A belt pulley tilts the handle of a hand controller through this shaft, which swings 25° each way. Along z from the wrist's middle plane, it runs in two 8 mm bearings at 17 to 22 mm on either side, carries a 16 mm wide lever centred on z = 0 with an M4 set screw there, and beyond the left bearing an 8 mm bore pulley from z = 26 to 41 with a set screw at z = 37; both screws press from the same side. At the right end a 6 x 2.5 mm encoder magnet must lie with its face at z = -23.5, undisturbed by the metal round it; peak loads are 1.0 N m and 51 N of belt pull, and the yearly need is four.

The magnet decides the material: 303 stainless is practically non-magnetic and turns well. The magnet sits in a 6.1 mm pocket, 2.5 mm deep, flush with the right end. That leaves a wall of 0.95 mm, which carries no torque.

I keep one diameter, 8 mm, over the full 65 mm, so the shaft slides through bearings, lever and pulley from one side. It is strong enough: torsion is 16 x 1,000 / (π x 8³) = 10 MPa, and the belt's pull, 10 mm outside the bearing's middle, adds 51 x 10 / 50 = 10 MPa in bending.

Two milled flats, 6 mm long and 0.5 mm deep, lie at z = 0 and z = 37 on the same side. They give the set screws a seat, set lever and pulley in line, and keep burrs below the 8 mm surface, so the parts come off again.

The part in CadQuery (millimetres):

```python
"""Drive shaft."""

import cadquery as cq

MAGNET_POCKET = 6.1
WRIST_CHEEK_Z = 18
WRIST_CHEEK_T = 6
BELT_Z = (26.5, 32.5)
FLAT_W = 6

PULLEY_SCREW_Z = BELT_Z[1] + 4.5
end = BELT_Z[1] + 9
flats = (0, PULLEY_SCREW_Z)

start = 0.5 - WRIST_CHEEK_Z - WRIST_CHEEK_T
shaft = (
    cq.Workplane("XY", origin=(0, 0, start))
    .circle(8 / 2)
    .extrude(end - start)
    .faces("<Z")
    .workplane()
    .hole(MAGNET_POCKET, 2.5)
    .faces("<Z or >Z")
    .edges()
    .chamfer(0.25)
)
flat_cuts = (
    cq.Workplane("XZ")
    .workplane(offset=3.5)
    .pushPoints([(0, z) for z in flats])
    .rect(8, FLAT_W)
    .extrude(2)
)

result = shaft.cut(flat_cuts)
```
